This part carries one wheel drive of an 8.6 kg robotic mower in the side of its chassis. Datum: the chassis seat face on the wheel's axis, z outward. Sizes in mm.

- Chassis: bore 43, land out to 50 across; pilots for 3.9 screws at (±26, ±18). A 44 x 1.5 O-ring seals on the land.
- Gearmotor, 42 across: its face lies at z 0, with a spigot 23.9 across and 2 high, and four M3 threads on an 18 radius. Its M3 x 10 screws enter from the wet side, inside the chassis O-ring, so each has an O-ring of its own under the head.
- 12 shaft, supported by a 6901 bearing (24 x 6) directly on the spigot, then a 12 x 22 x 5 lip seal.
- A washer on the shaft begins at z 17; stay below it.
- Bearing load: 171 N steady, 520 N in jolts. Motor torque: 6 N m peak.
- Wet grass and splashes.
- Needed: 40,000 a year.

Gearbox, bearing and seal must share one axis, so a single moulding holds all three. Glass-filled nylon is strong enough: 520 N on the bearing's seat is 520 / (24 × 5.6) = 3.9 MPa. A machined aluminium flange would do the same at more cost.

The plate is 64 x 50.6 x 4 mm and takes both sets of screws. At 6 N m each gearbox screw resists 6 / 0.018 / 4 = 83 N.

The bore is stepped from both sides. From the motor side the spigot enters, then the bearing in a seat 0.08 mm under its size, up to a shoulder at z 8; the spigot shuts it in. From outside, the lip seal goes into a 22 mm seat against the same shoulder. No step is undercut, so the mould pulls straight.

A face groove 1.15 mm deep squeezes the O-ring by 0.35 mm. The hub ends at z 15, 2 mm short of the washer.

The part in CadQuery (millimetres):

```python
"""Motor flange."""

import cadquery as cq

CLEAR = 4.3
SMALL_CLEAR = 3.2
PRESS = 0.08
SEAT_6901 = (24 - PRESS) / 2
SEAT_SCREWS = (26, 18)
GEARBOX_SCREW_R = 18
FLANGE_PLATE = 4


def turned(profile):
    """A profile (radius, z) revolved about the upright."""
    return cq.Workplane("XZ").polyline(profile).close().revolve(360, (0, 0), (0, 1))


def make_motor_flange():
    """Carries a gearmotor, its outboard bearing and the shaft seal."""
    outline = cq.Sketch().rect(2 * SEAT_SCREWS[0] + 12, 50.6).vertices().fillet(7)
    flange = (
        cq.Workplane("XY")
        .placeSketch(outline)
        .extrude(FLANGE_PLATE, taper=1)
        .faces(">Z")
        .workplane(origin=(0, 0, 0))
        .circle(29.8 / 2)
        .extrude(15 - FLANGE_PLATE, taper=1.5)
        .rarray(2 * SEAT_SCREWS[0], 2 * SEAT_SCREWS[1], 2, 2)
        .hole(CLEAR)
        .polarArray(GEARBOX_SCREW_R, 0, 360, 4)
        .hole(SMALL_CLEAR)
    )
    seat = turned([(0, 0), (12.5, 0), (12.12, 0.6), (12.1, 2), (SEAT_6901, 2.4), (SEAT_6901, 8), (10.3, 8), (10.1, 10), (11, 10), (11, 14.5), (11.3, 15), (0, 15)])
    groove = turned([(21.9, 0), (23.9, 0), (23.9, 1.15), (21.9, 1.15)])
    return flange.cut(seat).cut(groove)


result = make_motor_flange()
```
